- Seals a cast connection box to the flat side of a servo motor.
- Datum: the connector's axis where it meets the flat; x runs along the motor.
- Box foot: x = -23 to 35.5, 46 mm wide, corners rounded 2.5 mm, with a rim wall 3 mm wide.
- Four metal feet, up to 7 mm across, at x = ±7, y = ±14.3, touch the motor and hold the box 0.8 mm off it. They also earth the box, so nothing may lie under them.
- Between them a cable bush, 17.8 mm across and centred at x = -8.5, and an earth lug reaching x = 13.5 must stay free.
- Coolant and oil mist outside; the joint must survive brief immersion.
- 6,000 a year.

The feet fix the gap at 0.8 mm, so thickness alone sets the squeeze. A 1 mm sheet is pressed by a fifth, however hard the screws are tightened.

Nitrile rubber stands the oil and coolant. A flat shape with plain holes is cut in one stroke of a steel-rule die.

The outline follows the box foot, so the whole 3 mm rim bears on rubber. Holes of 7.3 mm clear the feet by at least 0.15 mm a side, which keeps rubber from being trapped under the earthing contact.

One slot, 36 x 18.2 mm, passes both the bush and the lug. It clears the bush by 0.2 mm a side and leaves about 1.5 mm of rubber beside each foot hole, so the gasket stays in one piece when handled.

The part in build123d (millimetres):

```python
"""Box gasket."""

from build123d import *

GASKET_T = 1
BOX_W = 46
BOX_L = 58.5
BOX_SCREW_PITCH = (14, 28.6)
BOX_SLOT_W = 18.4
BOX_SLOT_L = 35.6
BOX_FOOT_D = 7  # four bare feet pass through the gasket: they set its squeeze and earth the box on the housing


def square_of(a, b):
    return [(a / 2, b / 2), (-a / 2, b / 2), (-a / 2, -b / 2), (a / 2, -b / 2)]


BOX_SPOTS = square_of(*BOX_SCREW_PITCH)
BOX_NOSE = BOX_L - BOX_W / 2


def box_outline():
    with BuildSketch() as outline:
        with Locations((BOX_NOSE - BOX_L / 2, 0)):
            RectangleRounded(BOX_L, BOX_W, 2.5)
    return outline.sketch


with BuildPart() as gasket:
    extrude(box_outline(), amount=GASKET_T)
    with BuildSketch():
        RectangleRounded(BOX_SLOT_L + 0.4, BOX_SLOT_W - 0.2, 3)
        with Locations(*BOX_SPOTS):
            Circle(BOX_FOOT_D / 2 + 0.15)
    extrude(amount=GASKET_T, mode=Mode.SUBTRACT)

result = gasket.part
```
